This part carries a satellite's battery and guides its arming tab. Take z = 0 as 9 mm above the board below, x and y from the stack's axis.

- Four 3 mm rods at ±36.5, ±30.5. Spacers stand on z = 0, and plugs on the lower board are 3.4 mm high.
- Two cells, 18.4 by 65 mm, lie along x, centred at x 5, y ±9.8, z 6.7, on a 0.3 mm heater foil. Hold-down straps need M2.5 threads at x -10 and 20, y ±26.
- Two switches lie on z = 0: M3 screws at x -37.3, y 4 and 23.5; posts 2.95 mm across at y -9 and 10.5. They are 5.3 mm thick, and a flat cover on top of them roofs the tab.
- A tab 3.5 mm thick and 7 mm high slides along y at x -44.8, z 1.65. The switches' plungers push it toward -x, and it must not yield to them.
- A side panel stands at x -48.4.

The cells weigh 92 g, so 27 g of vibration makes 24 N. The part also earths the stack. One a year.

Cells, switches and tab must keep their places relative to each other, so one 4 mm plate holds them all. It is milled from 6061-T6 in two set-ups and left bare, because it earths the stack.

Round beds of 9.5 mm radius, 2.8 mm deep, take the cells with their heater between. This spreads the heat and leaves 1.2 mm of metal beneath. The beds are 50 mm long, so the cells' ends overhang and stay free for welding.

At the rods, 6 mm feet reach down to the board, which keeps the plate's underside 5 mm above it and 1.6 mm over the plugs.

A shelf on the -x side carries the switches. Beside them a groove 3.7 mm wide and 1.9 mm deep guides the tab. A fence 1.3 mm thick and 5 mm high backs the tab with 0.05 mm of play, so the plungers stay pressed. The shelf stops 0.5 mm short of the side panel.

The part in build123d (millimetres):

```python
"""Battery tray."""

from build123d import *

DOWN = (Align.CENTER, Align.CENTER, Align.MAX)
BOTH = (1, -1)
SCREW = 2.5
ROD_CLEAR = 3.2
ROD_X, ROD_Y = 36.5, 30.5
RODS = [(a * ROD_X, b * ROD_Y) for a in BOTH for b in BOTH]
SPACER_D = 6
SPACER_L = 9
BOARD = 86
BATTERY_D = 18.4
BATTERY_X = 5
BATTERY_Y = 9.8
TRAY_T, TRAY_L, TRAY_ARM, BED_DEPTH = 4, 50, 7, 2.8
HEATER_T = 0.3
BED_R = BATTERY_D / 2 + HEATER_T
BATTERY_Z = BED_R - BED_DEPTH
STRAP_PITCH = 30
STRAP_SCREW_Y = 26
SWITCH_T = 5.3
SWITCH_HOLES = 13
SWITCH_SCREW = 3
PLUNGER_TOP = 5.75
PULL_X = -44.8
PULL_T = 3.5
PULL_W = 7
PULL_SEAT, PULL_PLAY = 0.05, 0.15  # to the fence and the floor; to the other wall and the cover
GROOVE_W, GROOVE_DEPTH = PULL_SEAT + PULL_T + PULL_PLAY, PULL_SEAT + PULL_W + PULL_PLAY - SWITCH_T
SHELF_X, SHELF_Y = (-47.9, -34), -12.5
FENCE_H, FENCE_X, FENCE_Y = 5, PULL_X - PULL_T / 2 - PULL_SEAT, (-11, 33)
SWITCH_X, SWITCH_Y = PULL_X + PULL_T / 2 + PLUNGER_TOP, (17, -2.5)


def outline(corners):
    """A face through corners (x, y, radius)."""
    with BuildSketch(mode=Mode.PRIVATE) as sketch:
        Polygon(*[c[:2] for c in corners], align=None)
        for x, y, radius in corners:
            if radius:
                fillet(sketch.vertices().sort_by_distance((x, y, 0))[0], radius)
    return sketch.sketch


STRAP_SCREWS = [(BATTERY_X + a * STRAP_PITCH / 2, b * STRAP_SCREW_Y) for a in BOTH for b in BOTH]
SWITCH_SCREWS, SWITCH_POSTS = ([(SWITCH_X, y + a * SWITCH_HOLES / 2) for y in SWITCH_Y] for a in BOTH)

out, edge, tip, r = ROD_Y + TRAY_ARM / 2, ROD_Y - TRAY_ARM / 2, ROD_X + TRAY_ARM / 2, TRAY_ARM / 2 - 0.1
left, right = BATTERY_X - TRAY_L / 2, BATTERY_X + TRAY_L / 2
with BuildPart() as tray:
    with BuildSketch():
        add(outline([(tip, -out, r), (tip, -edge, r), (right, -edge, 4), (right, edge, 4), (tip, edge, r), (tip, out, r), (SHELF_X[0], out, 1),
                     (SHELF_X[0], SHELF_Y, 1), (SHELF_X[1], SHELF_Y, 2), (SHELF_X[1], edge, 4), (left, edge, 4), (left, -edge, 4), (-tip, -edge, r), (-tip, -out, r)]))
    extrude(amount=-TRAY_T)
    with Locations(*RODS):
        Cylinder(SPACER_D / 2, SPACER_L, align=DOWN)
        Hole(ROD_CLEAR / 2)
    with BuildSketch(Plane.YZ.offset(BATTERY_X)):
        with Locations((BATTERY_Y, BATTERY_Z), (-BATTERY_Y, BATTERY_Z)):
            Circle(BED_R)
    extrude(amount=TRAY_L / 2, both=True, mode=Mode.SUBTRACT)
    with Locations((FENCE_X + GROOVE_W / 2, 0)):  # the pull tab's groove
        Box(GROOVE_W, BOARD, GROOVE_DEPTH, align=DOWN, mode=Mode.SUBTRACT)
    with BuildSketch():  # the fence backs the tab against the switches' plungers
        with Locations(((SHELF_X[0] + FENCE_X) / 2, sum(FENCE_Y) / 2)):
            RectangleRounded(FENCE_X - SHELF_X[0], FENCE_Y[1] - FENCE_Y[0], 0.6)
    extrude(amount=FENCE_H)
    with Locations(*STRAP_SCREWS):
        Hole(SCREW / 2)
    with Locations(*SWITCH_SCREWS, *SWITCH_POSTS):
        Hole(SWITCH_SCREW / 2)

result = tray.part
```
